Please design the screw that turns a robot blade's rotation into plunger travel in a pipetting tool. Datum: the bearing's lower face, z 0, up positive.

- Ball bearing: bore 4, width 4, inner ring Ø6.2, held in the frame.
- Driver on top: stands on the inner ring at z 4, bore Ø3.02, solid up to z 7.4. An M2 cone-point set screw comes in from -X at z 6.1.
- Bronze nut below: Tr5 x 1, threaded from 1.2 to 11 mm under its top, with a Ø6.6 recess 1 deep. Its top starts at z 0 and travels 24.8 mm down.
- With the nut up, a Ø5.5 cup below it ends at z -31.5.

The nut pushes up with 56 N, or 67 N dry, at up to 42 N mm and 900 rpm. A stall on the upper stop may pull down with 130 N. Steam at 121 °C. 1,000 a year.

Friction decides the torque here, so the thread is polished 303 stainless steel, turned in one chucking with the journal. Strength is no issue: the 130 N pull is 12 MPa on the Ø3.7 root, and on average 21 MPa on the 6.3 mm² that the dimple leaves of the peg.

The thread ends at z -31, 0.5 mm above the cup's floor. With the nut at its lowest, 4.3 mm of full thread still engage, nearly one diameter.

A shoulder of Ø5.2 x 0.8 bears on the inner ring and fits the nut's recess. The journal is Ø3.99, so the ring slides on and the balls keep their play. It is only 3.8 long in a 4 mm bearing, so the driver clamps the ring and not the journal.

Above it, a Ø3 peg takes the driver. Its 90° dimple lies 0.15 mm below the set screw's axis, so the cone bears on the upper flank. That draws shoulder and driver together and holds by its form against torque and the 130 N pull.

CAD program (CadQuery, mm):

```python
"""Spindle."""

import cadquery as cq

LEAD_IN = 0.3  # on the ends of the peg and the journal
BEARING_BORE = 4
BEARING_W = 4
JOURNAL_D = BEARING_BORE - 0.01
SPINDLE_D = 5
SPINDLE_ROOT = 3.7
SPINDLE_L = 31
SHOULDER_D, SHOULDER_L, THREAD_START = 5.2, 0.8, 3.6
JOURNAL_L, PEG_D, PEG_TOP = BEARING_W - 0.2, 3, 7.3  # the driver bears on the inner ring, not on the journal
SET_SCREW_Z = 2.1  # above the driver's foot
DIMPLE_D, DIMPLE_DROP = 1.9, 0.15  # 90 degrees, and this far below the screw's axis
DIMPLE_Z = BEARING_W + SET_SCREW_Z - DIMPLE_DROP


def solid_section(outline):
    """The outline, closed along the axis."""
    return cq.Workplane("XZ").polyline([(0, outline[0][1]), *outline, (0, outline[-1][1])]).close()


def spindle_outline():
    root, crest = SPINDLE_ROOT / 2, SPINDLE_D / 2
    return [(PEG_D / 2 - LEAD_IN, PEG_TOP), (PEG_D / 2, PEG_TOP - LEAD_IN), (PEG_D / 2, JOURNAL_L), (JOURNAL_D / 2 - LEAD_IN, JOURNAL_L),
            (JOURNAL_D / 2, JOURNAL_L - LEAD_IN), (JOURNAL_D / 2, 0), (SHOULDER_D / 2, 0), (SHOULDER_D / 2, -SHOULDER_L), (root, -SHOULDER_L),
            (root, -THREAD_START), (crest, -THREAD_START), (crest, crest - root - SPINDLE_L), (root, -SPINDLE_L)]


spindle = solid_section(spindle_outline()).revolve(360, (0, 0, 0), (0, 1, 0))

# dimple for the set screw
dimple = cq.Solid.makeCone(DIMPLE_D / 2, 0, DIMPLE_D / 2, pnt=cq.Vector(-PEG_D / 2, 0, DIMPLE_Z), dir=cq.Vector(1, 0, 0))

result = spindle.cut(cq.Workplane(obj=dimple))
```
